The motor of a robot's shoulder joint is closed at its rear by a shield that carries a bearing and a brake. Datum: the brake's mounting face, z toward the motor.

- It fits a housing bore of 61 mm, and its front face lies on a shoulder at z = 5 mm, where the bore narrows to 60.05 mm. Countersunk M2.5 screws come in through the housing's wall at 30, 150 and 270 degrees, at z = 3 mm.
- It holds a ball bearing 24 mm outside and 5 mm wide, flush with the datum. The brake covers the bearing's rear. Allow 100 N of thrust either way.
- The brake has three M2.5 screws on 42 mm, at 90, 210 and 330 degrees, and holds 1 N m.
- Motor leads pass at 180 degrees, 21.5 mm from the axis, in a silicone sleeve, 3.5 mm inside and 4.9 mm outside, that is squeezed into a 4.5 mm hole.
- The winding begins at z = 6 mm outside a 45 mm circle, and the rotor shaft's collar at z = 7.2 mm.

Quantity: 160 a year.

What matters is that the bearing sits true to the housing. The rim centres the shield, but with 0.03 mm of play on 5 mm of length it could tilt; the front face squares it on the housing's shoulder. So rim, front face and bearing seat are turned in one chucking, from 6061-T6. A grooving tool cuts the front face from behind, before the shield is parted off.

The disc is 60.97 mm across and 5 mm thick, 1 mm short of the winding. A bearing 5 mm wide would leave no metal in front of it, so a 30 mm boss rises to 6.5 mm and forms a lip 1.5 mm thick. The bearing lies between this lip and the brake, and thrust is taken both ways. The boss stays 0.7 mm off the shaft's collar.

Three M2.5 threads go right through for the brake; 1 N m puts 1 / (3 x 0.021) = 16 N on each screw. Three more enter from the rim, between them in angle. A 4.5 mm hole takes the leads' sleeve.

CAD program (CadQuery, mm):

```python
"""Shoulder end shield."""

import math
import cadquery as cq

SLIP = 0.03
SHIELD_LIP = 1.5  # the rear ball bearing lies between the end shield's lip and the brake, and takes the reducer's thrust both ways
BALL_BEARING = (15, 24, 5)
SHIELD_T, BRAKE_BOLTS, LEAD_R, LEAD_HOLE = 5, 42, 21.5, 4.5
THREE = (90, 210, 330)
MOTOR_D = 60
PITCH = {2.5: 0.45}


def polar(r, angle):
    return (r * math.cos(math.radians(angle)), r * math.sin(math.radians(angle)))


def tapped(x, z, m, depth):
    """A thread of that depth; the drill goes two pitches deeper."""
    d = m - PITCH[m]
    end = depth + 2 * PITCH[m]
    return (
        cq.Workplane("XY", origin=(x, 0, z))
        .polyline([(1, 0), (1, m / 2), (-depth, m / 2), (-depth, d / 2), (-end, d / 2), (-end - 0.3 * d, 0)])
        .close()
        .revolve(360, (0, 0, 0), (1, 0, 0))
    )


r, seat, width = (MOTOR_D + 1 - SLIP) / 2, BALL_BEARING[1] / 2, BALL_BEARING[2]

disc = cq.Workplane("XY").circle(r).extrude(SHIELD_T).faces(">Z").edges().chamfer(0.2)
hub = cq.Workplane("XY").circle(seat + 3).extrude(width + SHIELD_LIP)
bore = cq.Workplane("XY").circle(seat - 1.5).extrude(width + SHIELD_LIP)
bearing_seat = cq.Workplane("XY").circle(seat).extrude(width)

part = (
    disc.union(hub)
    .cut(bore)
    .cut(bearing_seat)
    .faces("<Z or >Z")
    .edges()
    .chamfer(0.3)
)

brake_screws = (
    cq.Workplane("XY")
    .pushPoints([polar(BRAKE_BOLTS / 2, a) for a in THREE])
    .circle(2.5 / 2)
    .extrude(SHIELD_T)
)
lead_hole = cq.Workplane("XY").center(-LEAD_R, 0).circle(LEAD_HOLE / 2).extrude(SHIELD_T)
part = part.cut(brake_screws).cut(lead_hole)

side_screw = tapped(MOTOR_D / 2 + 0.5, SHIELD_T / 2 + 0.5, 2.5, 6.2)
for a in THREE:
    part = part.cut(side_screw.rotate((0, 0, 0), (0, 0, 1), a + 60))

result = part
```
